- Purpose: take up the end play of a crankshaft that runs in two tapered roller bearings.
- Place: behind one bearing's outer ring, in a 39.98 mm bore. The ring's back face is the datum; it is flat from 31 to 39 mm in diameter.
- A 1.75 mm bore circlip lies about 1 mm behind that face. The exact gap differs from unit to unit and is measured at assembly.
- The bearing's rollers and cage turn inside the ring and must stay free.
- Thrust: about 6 kN in an emergency stop.
- Grease, indoors. 18,000 a year.

Only the thickness matters closely, and it has to vary. The shim is therefore a plain flat ring, nominally 1 mm thick, ground to graded thicknesses; the fitter measures the gap and picks one.

The outside is 39.8 mm, so it drops into the bore with 0.18 mm to spare yet stays centred. The bore is 33 mm, wider than the opening in the bearing's outer ring, so nothing reaches in over the rollers. That leaves a land 3.4 mm wide. It meets the bearing between 33 and 39 mm, over 339 mm², so 6 kN gives only 18 MPa there.

Spring steel strip comes hard, so the ring is stamped and ground without heat treatment. With no step or chamfer, either face can meet the bearing.

The part in build123d (millimetres):

```python
"""Crank shim."""

from build123d import *

TAPER_D = 40
SHIM_T = 1  # nominal; picked from ground grades, to leave the crankshaft no end play
SLIP = 0.2
CRANK_SHIM_BORE = 33
bore = CRANK_SHIM_BORE
d = TAPER_D - SLIP
thick = SHIM_T

with BuildPart() as ring:
    with BuildSketch():
        Circle(d / 2)
        Circle(bore / 2, mode=Mode.SUBTRACT)
    extrude(amount=thick)

result = ring.part
```
